- Carries one motor and one geared rotor of a toy quadcopter, keeping their axes parallel and 14.0 mm apart. Four per craft, 400,000 a year.
- Datum: rotor axis, z = 0 at the body's joint; "inboard" is toward the motor.
- Motor: Ø7 × 20, shaft down, lower face at z -4.6. Its fitted pinion, Ø4.7, must pass through.
- Two bushes, Ø5 × 2: lower one's underside at z -5.65, upper one's top at z 13.9.
- Shell ribs grip from z -2.6 to 0 at ±22° and ±100° from outboard; their steps stand at radius 15.2. A Ø1.4 pin rises 22.6 inboard. A Ø6.8 ring surrounds the top from z 11.9.
- Keep clear: Ø3.1 post 12.3 outboard; wheel hub below z -5.9.
- Two 0.75 mm motor leads need holding inboard of the motor.
- Loads: 0.5 N lift, 8 mN·m, and knocks on the rotor in crashes.

Gear centres matter most here, so motor and bushes sit in one moulding, its socket and upper bush seat cored from one mould half. The lower bush's seat comes from the other half, so the two must line up closely. Acetal suits it: it springs back after a knock and holds press fits.

The motor's socket is 6.92 mm across its lower 2.8 mm, where it grips the 7 mm can. A floor 1 mm thick forms the shoulder, with a 5.2 mm hole that lets the pinion through. The tower takes a bush at each end in 4.92 mm bores. Each bush stops on a shoulder and stands 0.3 mm proud, so the rotor rubs on bronze and not on plastic.

A ring of 15.1 mm radius, 2.6 mm high, fills the space between the shells' ribs. Spokes run to it at exactly the gripped angles. Inboard the ring is left out, and a flat tail with a 1.6 mm hole drops over the pin. A slotted fin on the tail clips the two leads, pressed in one above the other: its slot is 0.65 mm wide and squeezes each by nearly 0.1 mm. Side by side they measure 1.5 mm, and a slot of that width would only guide them.

The model, in build123d:

```python
"""Drive frame."""

import math
from functools import cache
from build123d import *

WALL = 0.9
DRAFT, SLIGHT = 1, 0.6
RIB = 0.9
PLAY, SLIP, LEAD_IN = 0.1, 0.2, 0.3
CLIP_W = 3.4
CLIP_SLOT = 0.65
CLIP_DEPTH = 2.6
FRAME_CLIP = (-20.4, 8)
MOTOR_D = 7
MOTOR_Z = -4.6
MODULE = 0.4
PINION_TEETH = 9
GEAR_TEETH = 61
CENTRES = MODULE * (PINION_TEETH + GEAR_TEETH) / 2
GEAR_Z = -9
GEAR_HUB_L = 3.1
COLLAR = [(8, 9.2), (11, 6.8), (12.6, 6), (15, 5.1)]
COLLAR_TOP = COLLAR[-1][0]
BUSH_D = 5
BUSH_L = 2
BUSH_PROUD = 0.3
BUSH_GRIP = 0.08
END_FLOAT = 0.5
BUSH_Z = (GEAR_Z + GEAR_HUB_L + END_FLOAT / 2, COLLAR_TOP - WALL - SLIP - BUSH_L)
FRAME_Z, FRAME_R, FRAME_RING, TOWER_D, TOWER_BORE = -2.6, 15.1, 0.8, 6.9, 4.3
FRAME_SPOKES, RING_END_U = (22, -22, 100, -100), -4
TOWER_TOP = BUSH_Z[1] + BUSH_L - BUSH_PROUD
SOCKET_D, SOCKET_TOP, SOCKET_GRIP, SOCKET_BAND, SOCKET_FLOOR, SOCKET_SLOT, PINION_HOLE = 8.7, 2.5, 0.08, 2.8, 1, 1.4, 5.2
TAIL_W = 3.8
TAIL_H = 1.2
TAIL_PIN = 1.4
TAIL_PIN_U = -22.6
BASE = (Align.CENTER, Align.CENTER, Align.MIN)


def polar(radius, angle):
    return radius * math.cos(math.radians(angle)), radius * math.sin(math.radians(angle))


def post(d, root, end, mode=Mode.ADD, draft=DRAFT):
    """A round boss, pin or hole, d across at the height root, that narrows by the draft toward the height end."""
    tip = d / 2 - abs(end - root) * math.tan(math.radians(draft))
    with Locations((0, 0, min(root, end))):
        if draft:
            Cone(*((d / 2, tip) if end > root else (tip, d / 2)), abs(end - root), align=BASE, mode=mode)
        else:
            Cylinder(d / 2, abs(end - root), align=BASE, mode=mode)


def prism(outline, root, end, mode=Mode.ADD, draft=DRAFT):
    """An outline at the height root, drawn to the height end; it narrows by the draft on the way."""
    way, shrink = Vector(0, 0, end - root), abs(end - root) * math.tan(math.radians(draft))
    solids = []
    for face in outline.faces():
        face = face.translate((0, 0, root))
        rim = face.outer_wire()
        solids.append(Solid.make_loft([rim, rim.offset_2d(-shrink, Kind.INTERSECTION).translate(way)], True) if draft else Solid.extrude(face, way))
    add(solids, mode=mode)


def oblong(length, width, corner=0, at=(0, 0), turn=0):
    with BuildSketch(mode=Mode.PRIVATE) as plan:
        with Locations(Location(at, turn)):
            RectangleRounded(length, width, corner) if corner else Rectangle(length, width)
    return plan.sketch


def slot(start, end, radius):
    a, b = Vector(start), Vector(end)
    with BuildSketch(mode=Mode.PRIVATE) as plan:
        with Locations((a + b) / 2):
            SlotCenterToCenter((b - a).length, 2 * radius, rotation=math.degrees(math.atan2(b.Y - a.Y, b.X - a.X)))
    return plan.sketch


def wire_clip(u, top, root):
    """A fin across the arm, whose slot grips two motor leads, one above the other"""
    with BuildPart(mode=Mode.PRIVATE) as clip:
        prism(oblong(RIB, CLIP_W, at=(u, 0)), top, root, draft=-SLIGHT)
        with BuildSketch(Plane.YZ.offset(u)):
            half = CLIP_SLOT / 2
            Polygon((0, top - CLIP_DEPTH), (half, top - CLIP_DEPTH), (half + 0.02, top - 2 * LEAD_IN), (half + LEAD_IN, top), (0, top), align=None)
            mirror(about=Plane.YZ)
        extrude(amount=RIB, both=True, mode=Mode.SUBTRACT)
    return clip.part


@cache
def frame_upper_bores():
    with BuildPart(mode=Mode.PRIVATE) as part:
        post(BUSH_D - BUSH_GRIP, BUSH_Z[1], TOWER_TOP, draft=0)
        post(BUSH_D + 0.4, TOWER_TOP, TOWER_TOP - LEAD_IN, draft=45)
        post(TOWER_BORE, BUSH_Z[1], BUSH_Z[0] + BUSH_L, draft=SLIGHT)
        with Locations((-CENTRES, 0)):
            post(MOTOR_D - SOCKET_GRIP, MOTOR_Z, MOTOR_Z + SOCKET_BAND, draft=0)
            post(MOTOR_D - SOCKET_GRIP, MOTOR_Z + SOCKET_BAND, SOCKET_TOP, draft=-SLIGHT)
            post(MOTOR_D + 0.4, SOCKET_TOP, SOCKET_TOP - 0.5, draft=30)
            prism(oblong(SOCKET_SLOT, SOCKET_D + 1), SOCKET_TOP, 1, draft=2 * DRAFT)
    return part.part


with BuildPart() as frame:
    post(2 * FRAME_R, FRAME_Z, 0)
    post(2 * (FRAME_R - FRAME_RING), 0, FRAME_Z, Mode.SUBTRACT)
    # the ring ends behind the ribs that clamp it; inboard, the tail holds the frame
    prism(oblong(FRAME_R, 3 * FRAME_R, at=(RING_END_U - FRAME_R / 2, 0)), FRAME_Z, 0, Mode.SUBTRACT, 0)
    for angle in (*FRAME_SPOKES, 180):
        prism(oblong(FRAME_R - 0.4, RIB + PLAY, at=polar(FRAME_R / 2 - 0.2, angle), turn=angle), FRAME_Z, 0)
    post(TOWER_D, FRAME_Z, TOWER_TOP, draft=SLIGHT)
    post(TOWER_D, FRAME_Z, BUSH_Z[0] + BUSH_PROUD, draft=2 * DRAFT)
    prism(slot((TAIL_PIN_U, 0), (-CENTRES, 0), TAIL_W / 2), FRAME_Z, FRAME_Z + TAIL_H)
    add(wire_clip(*FRAME_CLIP, FRAME_Z + TAIL_H))
    with Locations((-CENTRES, 0)):
        post(SOCKET_D, FRAME_Z, SOCKET_TOP, draft=SLIGHT)
        post(SOCKET_D, FRAME_Z, MOTOR_Z - SOCKET_FLOOR)
        post(PINION_HOLE, MOTOR_Z - SOCKET_FLOOR, MOTOR_Z, Mode.SUBTRACT, 0)
    with Locations((TAIL_PIN_U, 0)):
        post(TAIL_PIN + SLIP, FRAME_Z, FRAME_Z + TAIL_H, Mode.SUBTRACT, 0)
    add(frame_upper_bores(), mode=Mode.SUBTRACT)
    post(BUSH_D - BUSH_GRIP, BUSH_Z[0], BUSH_Z[0] + BUSH_L, Mode.SUBTRACT, 0)
    post(BUSH_D + 0.4, BUSH_Z[0] + BUSH_PROUD, BUSH_Z[0] + BUSH_PROUD + 0.3, Mode.SUBTRACT, 45)

result = frame.part
```
